The controller box of a tree-climbing robot has a screwed lid and must keep out rain and wet sawdust, which carries oil from the robot's chain saw. Design the seal between them.

- Box rim: flat, 236 by 90 mm outside, corners of 8 mm. The land is 4 mm wide along the sides.
- At each of six lid screws the land widens to 10.5 mm from the outer edge, over 15 mm of length at the two middle ones. Screws sit 6 mm in from the edges: four at the corners and one halfway along each long side.
- The lid has a stop 5.6 mm across round each screw, which holds it 2 mm off the rim.
- Lid and rim are nylon with a slightly rough surface; the screws are small, so the seal must be soft.
- The lid is opened for service, and the seal should come away with it.
- 20 a year.

Rough nylon and small screws call for soft foam rather than solid rubber. I choose closed-cell neoprene, because open cells would soak up water and EPDM would swell in chain oil, with an adhesive back that keeps it on the lid.

The gap is set at 2 mm, so 3 mm foam is squeezed by a third. That lets it follow the rough surface without bowing the lid much.

It is one closed ring with no joint to leak, water-jet cut from sheet (a laser would free hydrogen chloride from neoprene) to the rim's own outline: 4 mm wide along the sides and wider at the screws. The six holes are 5.8 mm across, so the lid's stops pass through and meet the rim. Foam is left on both sides of each hole, 3.1 mm toward the outer edge (2.3 mm at the rounded corners) and 1.6 mm toward the inside, so a screw is no way in for water. The 1.6 mm strip is the thinnest place and needs care when the ring is stuck on.

CAD program (FreeCAD, mm):

```python
"""Control gasket."""

import FreeCAD as App
import Part
from FreeCAD import Vector

GASKET_T = 3
GASKET_W = 4
CONTROL_BOX = (236, 90, 56, 8)


def corners(size, inset):
    return [(i * (size[0] / 2 - inset), j * (size[1] / 2 - inset)) for i in (-1, 1) for j in (-1, 1)]


def lid_screws(size, inset=6):
    """At the corners, and in the middle of sides over 150 long."""
    return corners(size, inset) + [(0, s * (size[1] / 2 - inset)) for s in (-1, 1) if size[0] > 150]


def rounded_plate(length, width, radius, x=0, y=0):
    """A plate as thick as the gasket, centred on x, y, with rounded corners."""
    plate = Part.makeBox(length, width, GASKET_T, Vector(x - length / 2, y - width / 2, 0))
    upright = [e for e in plate.Edges if e.BoundBox.ZLength > GASKET_T / 2]
    return plate.makeFillet(radius, upright)


def box_room(size, wall):
    room = rounded_plate(size[0] - 2 * wall, size[1] - 2 * wall, 1)
    posts = [rounded_plate(15, 15, 4, x, y) for x, y in lid_screws(size, 3)]  # posts for the lid's screws
    return room.cut(posts)


size = CONTROL_BOX

seal = rounded_plate(size[0], size[1], size[3])
seal = seal.cut(box_room(size, GASKET_W))
holes = [Part.makeCylinder(2.9, GASKET_T, Vector(x, y, 0)) for x, y in lid_screws(size)]
seal = seal.cut(holes)

result = seal.removeSplitter()
Part.show(result)
```
